Looking into a microscope's eyepiece, the user sees a round view with a sharp black edge. This part makes that edge, 20 mm across, at the image plane 16 mm below the rim of the lowest lens. It also holds the 25 mm lenses in the barrel by pressing on that rim. Below the rim the barrel is bored 25 mm for 8.5 mm; from 10 to 20.5 mm it has an M27 x 0.5 thread. The part is screwed in from below with a pin spanner. Two eyepieces go to a microscope, so 6,000 are needed a year.

One turned piece can do both jobs: a threaded ring at the image plane with a sleeve that reaches up to the lens. The length from the lip's face to the sleeve's end is 16 mm, so when the lenses are tight the edge of the view is in focus, with nothing to adjust.

The sleeve is 24.9 mm outside and 23 mm inside, and bears on the outer millimetre of the lens. The threaded part is 5 mm long, with a chamfer at each end.

The opening is 20 mm wide in a lip 1 mm thick. Above the lip the bore widens to 23 mm, which keeps the sleeve's wall out of the view. Black anodising makes the edge dark and stops glare.

Two 1 mm holes in the lower face, 23.6 mm apart, take the spanner's pins. Aluminium 6061-T6 turns to a clean lip.

The part in FreeCAD (millimetres):

```python
"""Field stop. Screws the lenses home; its lip is the edge of the field.

The lens rim that it presses on is at z = 0.5, and z points up toward the eye.
The outside thread is drawn plain at its major diameter.
"""

import FreeCAD as App
import Part
from FreeCAD import Vector

UP = Vector(0, 0, 1)
SIDES = (1, -1)  # right, left

EYE_LENS = 25
FIELD = 20
EYE_STACK, STOP_FACE = (15.5, 10.5, 4.5, 0.5), -15.5  # eye lens, spacer and field lens lie between these heights


def spin(*points):
    """Revolves a half section of (diameter, z) points about z."""
    section = [Vector(d / 2, 0, z) for d, z in points]
    face = Part.Face(Part.makePolygon(section + section[:1]))
    return face.revolve(Vector(0, 0, 0), UP, 360)


def drilled(at, along, d, depth):
    return dict(at=Vector(*at), along=along, d=d, depth=depth)


def drill(shape, holes):
    """Holes end in the drill's point."""
    for hole in holes:
        at, along, d, depth = hole["at"], hole["along"], hole["d"], hole["depth"]
        shape = shape.cut(Part.makeCylinder(d / 2, depth, at, along))
        shape = shape.cut(Part.makeCone(d / 2, 0, 0.3 * d, at + along * depth, along))
    return shape


STOP_THREAD = 27
STOP_HOLES = [drilled((s * 11.8, 0, STOP_FACE), UP, 1, 1.5) for s in SIDES]  # for a pin spanner

top, d = EYE_STACK[3], EYE_LENS - 0.1
stop = spin(
    (FIELD, STOP_FACE),
    (STOP_THREAD - 0.8, STOP_FACE),
    (STOP_THREAD, STOP_FACE + 0.4),
    (STOP_THREAD, -10.9),
    (STOP_THREAD - 0.8, -10.5),
    (d, -10.5),
    (d, top),
    (EYE_LENS - 2, top),
    (EYE_LENS - 2, STOP_FACE + 5),
    (FIELD, STOP_FACE + 1),
)
stop = drill(stop, STOP_HOLES)

result = stop
Part.show(result)
```
